Two slot sensors mark the ends of a lift's travel. This part holds them on the side of the base and lets a fitter set each one. Datum: on the base's side face, midway between its two M3 threads.

- Base side: 90 long between two plates, 9.5 high available, centred on the datum; M3 threads 79 apart, 4.75 deep.
- The sensors' feet must lie 4 mm out from the base.
- Each sensor: ears 18 × 6.8 × 2.5 with two 2.9 mm holes 12 apart; body 4 wide, crossing the ears at right angles.
- Nominal stations at −12.2 and +24.2 along; each adjustable by 2.5 either way, without turning.
- Each is clamped by M2.5 × 6 screws to a loose threaded plate, 17 × 5 × 2.5, that can't be reached once the part is on the base.

Loads are negligible. We build 300 lifts a year.

The threaded plates have to slide with the sensors but never fall out. I mill a way for each in the back of a 4 mm strip, 23.5 long, 5.6 wide and 3 deep. Screwed to the base, the strip shuts them in, and the ways' width stops them turning.

That leaves 1 mm of metal over each way, with two slots 2.9 wide and 5 mm of travel. A 6 mm screw passes 2.5 of ear and this 1 mm, and fills the plate's 2.5 mm of thread.

On the front, two ribs 1 mm high stand 7.1 apart and guide the 6.8 mm ears, so a sensor moves straight. They are cut away for 9.5 mm at each station, where the 4 mm body crosses and travels 5.

The strip is 89.6 long, to drop between the plates. It is 6061-T6, anodised; sheet would need separate ribs and spacers.

The model, in CadQuery:

```python
"""Sensor rail. Origin: the middle of the face that lies on the base."""

import cadquery as cq

BOTH = (1, -1)
CLEAR = {2.5: 2.9, 3: 3.4, 4: 4.5}
FRAME_L = 115
FRAME_W = 59
FRAME_BOTTOM = 40
NEAR_T, FAR_T = 15, 10
FAR_X = FRAME_L - FAR_T
BASE_L, BASE_W, BASE_TOP = FAR_X - NEAR_T, 51, 30.5
BASE_X = NEAR_T + BASE_L / 2
BLOCK_X = 44
FOOT_X = BLOCK_X
CARRIAGE_L = 49
CARRIAGE_NEAR, CARRIAGE_FAR = FOOT_X - CARRIAGE_L / 2, FOOT_X + CARRIAGE_L / 2
BUMPER_L = 8
BUMPER_DEPTH = 3.5
BUMPER_PROUD = BUMPER_L - BUMPER_DEPTH
STROKE = [NEAR_T - CARRIAGE_NEAR + BUMPER_PROUD, FAR_X - CARRIAGE_FAR - BUMPER_PROUD]
STRIP_L, STRIP_H, STRIP_T = BASE_L - 0.4, FRAME_BOTTOM - BASE_TOP, (FRAME_W - BASE_W) / 2
STRIP_SCREW_PITCH = 79
RIB_L, RIB_W, RIB_H = 70, 1.2, 1
SENSOR_PITCH = 12
SENSOR_TRAVEL = 5
SENSOR_T = 4
SLOT_NUT_L, SLOT_NUT_W, SLOT_NUT_T = 17, 5, 2.5
NUT_WAY_L, NUT_WAY_W, NUT_WAY_DEPTH, NUT_WAY_R = SLOT_NUT_L + SENSOR_TRAVEL + 1.5, SLOT_NUT_W + 0.6, SLOT_NUT_T + 0.5, 1.6
FLAG_X = 50
FLAG_W = 6.4
OVERRUN = 1  # from each limit's trip to its bumpers
SENSOR_X = (FLAG_X - FLAG_W / 2 + STROKE[0] + OVERRUN, FLAG_X + FLAG_W / 2 + STROKE[1] - OVERRUN)
SENSOR_STATIONS = [x - BASE_X for x in SENSOR_X]
SENSOR_GAP = SENSOR_T + SENSOR_TRAVEL + 0.5
STRIP_HOLES = [(end * STRIP_SCREW_PITCH / 2, 0) for end in BOTH]


def sensor_holes(x):
    return [(x + end * SENSOR_PITCH / 2, 0) for end in BOTH]


def ribbed_strip(stations, gap):
    """A strip whose two ribs guide a sensor's ears; they are cut away where its body crosses."""
    strip = (
        cq.Workplane("XY")
        .rect(STRIP_L, STRIP_H)
        .pushPoints(STRIP_HOLES)
        .circle(CLEAR[3] / 2)
        .extrude(STRIP_T)
    )
    top = cq.Workplane("XY", origin=(0, 0, STRIP_T))
    ribs = (
        top.pushPoints([(0, side * (STRIP_H - RIB_W) / 2) for side in BOTH])
        .rect(RIB_L, RIB_W)
        .extrude(RIB_H)
    )
    gaps = top.pushPoints([(x, 0) for x in stations]).rect(gap, STRIP_H).extrude(RIB_H)
    return strip.union(ribs.cut(gaps))


nut_ways = (
    cq.Workplane("XY")
    .pushPoints([(x, 0) for x in SENSOR_STATIONS])
    .rect(NUT_WAY_L, NUT_WAY_W)
    .extrude(NUT_WAY_DEPTH)
    .edges("|Z")
    .fillet(NUT_WAY_R)
)
slots = (
    cq.Workplane("XY")
    .pushPoints([spot for x in SENSOR_STATIONS for spot in sensor_holes(x)])
    .slot2D(SENSOR_TRAVEL + CLEAR[2.5], CLEAR[2.5])  # under the ears
    .extrude(STRIP_T)
)

result = ribbed_strip(SENSOR_STATIONS, SENSOR_GAP).cut(nut_ways).cut(slots)
```
